Inside a robot's wrist a short shaft carries up to 100 N m from a ring gear at one end to a mitre gear at the other, running in gear lubricant at 120 rpm. Counted from the outer face of the first of its two angular ball bearings, 20 x 42 x 12, the second starts at 16 mm, with shims between; the mitre gear, with a 17 mm square bore 9.5 mm long, has its back 5 mm before that face, and the ring gear, with a 14.5 mm square bore, lies from 28.5 to 45 mm. Shims of about 0.5 mm against the bearings' outer faces set the meshes, and the stack must be clamped without play; 3,000 a year.

The two square bores settle the ends. The shaft gets squares of 17.04 and 14.54 mm, pressed in with 0.04 mm, with 2 mm corner radii. The smaller one stays within 19 mm, so both bearings slide over it; the larger needn't pass them.

Between mitre gear and first bearing a 26 mm collar, 4.5 mm wide, leaves room for the 0.5 mm shim. The 20 mm journal ends 0.7 mm before the ring gear, with the square starting there, and the shaft's end lies 0.5 mm inside that gear. An M6 screw and washer in the end therefore pull gear, shims and both inner rings against the collar, as long as the gear doesn't meet the journal first, nor the washer the shaft's end. A gap of 0.2 mm before the gear would be too little for that: with mesh shims of 0.4 mm instead of 0.5 mm on both sides it is used up, and with thinner ones the rings stay loose. With 0.7 mm there, the 0.5 mm under the washer would be used up only by shims of 0.25 mm on both sides, but the second bearing sets an earlier limit, as it overhangs the journal by only 0.2 mm. The shim beside it hangs on the square's corners, less than 1 mm off centre, which does no harm while the bearing overhangs. With less than 0.3 mm of shim at the collar, the journal stands out of the bearing, and the off-centre shim can bear on it and leave the rings loose; the collar's shim must therefore stay thicker than 0.3 mm.

The weakest section is the small square: 100,000 / (0.208 × 14.5³) is about 158 MPa in shear, which tempered 42CrMo4 bears well. It is turned, milled square at both ends and ground on the journal.

CAD program (CadQuery, mm):

```python
"""Cross shaft. z runs from the mitre gear to the ring gear; the first bearing's outer face, from which the brief counts, is at z = 53."""

import math
import cadquery as cq

LEAD_IN = 0.5
PRESS = 0.04
SHIM = 0.5
DRILL_POINT = 140
START = 38.5
CROSS_SHAFT = [(23, 48), (26, 53 - SHIM), (20, 80.8), (19, 97.5)]  # steps (diameter, where it ends); the journal ends 0.7 before the ring gear, so that thinner shims are clamped too
SQUARE, MITRE_SQUARE, SQUARE_CORNER = 14.5, 17, 2  # across flats at the ring gear and at the mitre gear, and the radius of the corners
CROSS_WASHER = 1.6  # thickness
SCREW_SIZE, SCREW_PITCH, SCREW_LENGTH = 6, 1, 12
SCREW_GRIP = CROSS_WASHER + 0.5

(mitre, mitre_end), (collar, collar_end), (journal, journal_end), (tip, end) = CROSS_SHAFT
journal_lead_in = 0.6 * (journal - tip) / 2

# the turned shape, with a lead-in on each free edge
shaft = (
    cq.Workplane("XZ")
    .polyline([
        (0, START),
        (mitre / 2 - LEAD_IN, START),
        (mitre / 2, START + LEAD_IN),
        (mitre / 2, mitre_end),
        (collar / 2 - LEAD_IN, mitre_end),
        (collar / 2, mitre_end + LEAD_IN),
        (collar / 2, collar_end - LEAD_IN),
        (collar / 2 - LEAD_IN, collar_end),
        (journal / 2, collar_end),
        (journal / 2, journal_end - journal_lead_in),
        (journal / 2 - journal_lead_in, journal_end),
        (tip / 2, journal_end),
        (tip / 2, end - LEAD_IN),
        (tip / 2 - LEAD_IN, end),
        (0, end),
    ])
    .close()
    .revolve(360, (0, 0, 0), (0, 1, 0))
)

# a thread, drawn at its major diameter; the drill goes two pitches further
r, core = SCREW_SIZE / 2, (SCREW_SIZE - SCREW_PITCH) / 2
depth = SCREW_LENGTH - SCREW_GRIP + 1.5 * SCREW_PITCH
floor = depth + 2 * SCREW_PITCH
point = core * math.tan(math.radians(90 - DRILL_POINT / 2))
thread = (
    cq.Workplane("XZ", origin=(0, 0, end))
    .polyline([(0, 0), (r, 0), (r, -depth), (core, -depth), (core, -floor), (0, -floor - point)])
    .close()
    .revolve(360, (0, 0, 0), (0, 1, 0))
)
shaft = shaft.cut(thread)

# the squares for the ring gear and the mitre gear
for across, z0, z1 in ((SQUARE + PRESS, journal_end, end), (MITRE_SQUARE + PRESS, START, mitre_end)):
    plane = cq.Workplane("XY", origin=(0, 0, z0))
    square = plane.rect(across, across).extrude(z1 - z0).edges("|Z").fillet(SQUARE_CORNER)
    shaft = shaft.cut(plane.circle(collar).extrude(z1 - z0).cut(square))

result = shaft
```
